- The top section of a telescoping tripod leg. The next section slides inside it and must not turn.
- Places are measured down the leg from its hinge. The tube starts at 11 mm, in a cap, and ends at 296 mm, on a lip in the lock collar.
- The sliding section is 16.2 mm across, with bushes that make it 17.7 mm, and has a groove whose floor is 6.6 mm from the axis.
- The cap is held by a 2.5 mm pin at 16 mm, the collar by one at 277.5 mm, both on the groove's side. Each pin is 5 mm long; it ends 6.2 mm from the axis in the cap and 7.5 mm in the collar.
- A 7.5 mm rubber pad passes through the wall at 284.5 mm, opposite the groove, to press on the inner section.
- Worst bending: 14 N·m near the collar, when someone leans on the tripod.
- Light weight matters; dew and grit are normal.
- 180,000 a year.

A bore of 18 mm gives the bushes 0.15 mm of play a side. With a 1 mm wall the tube is 20 mm outside. To stop the inner section turning, I fold a groove 1.5 mm deep into the whole profile. Inside it becomes a ridge 7.5 mm from the axis, which stands in the inner section's groove with 0.9 mm of room.

That is one constant section with an even wall, so it is extruded in aluminium 6063-T6 and sawn to 285 mm. The pad's window, 8 mm across, is the weakest place. The section modulus there is about 174 mm³, so 14 N·m gives a nominal 80 MPa, about half the yield.

The two pin holes, 2.5 mm, lie in the groove, 5 and 266.5 mm from the top. The window is 273.5 mm from the top, through one wall only. A 10 µm anodised layer resists grit and dew.

The part in OpenSCAD (millimetres):

```openscad
// Leg tube A. Its origin is on the axis at the tube's top end, 11 mm down from the hinge; z points up the leg.

$fn = 96;

TUBE_R = 10;
TUBE_WALL = 1;
GROOVE_AT = 11;
GROOVE_DEEP = 1.5;  // keeps nested tubes from turning
TUBE_TOP = 11;
COLLAR_TOP = [270, 299];
LIP = 3;
LOCK_AT = (COLLAR_TOP[0] + COLLAR_TOP[1]) / 2;
TUBE_END = COLLAR_TOP[1] - LIP;
PAD_D = 7.5;
CROSS_PIN_D = 2.5;
CROSS_PIN_L = 5;
CAP_PIN_AT = 16;
COLLAR_PIN_Z = 7;

// The section of a solid rod with the groove along its -x side.
module grooved_section(r) {
    difference() {
        circle(r);
        translate([-GROOVE_AT, 0]) circle(GROOVE_AT + GROOVE_DEEP - r);
    }
}

module grooved_tube(r, length) {
    translate([0, 0, -length])
        linear_extrude(length)
            difference() {
                grooved_section(r);
                grooved_section(r - TUBE_WALL);
            }
}

lock = TUBE_TOP - LOCK_AT;

module cross_pin_holes() {
    for (z = [TUBE_TOP - CAP_PIN_AT, lock + COLLAR_PIN_Z])
        translate([-TUBE_R - 1, 0, z])
            rotate([0, 90, 0])
                cylinder(d = CROSS_PIN_D, h = CROSS_PIN_L + 1);
}

module pad_hole() {
    translate([TUBE_R + 1, 0, lock])
        rotate([0, -90, 0])
            cylinder(d = PAD_D + 0.5, h = 7);
}

difference() {
    grooved_tube(TUBE_R, TUBE_END - TUBE_TOP);
    cross_pin_holes();
    pad_hole();
}
```
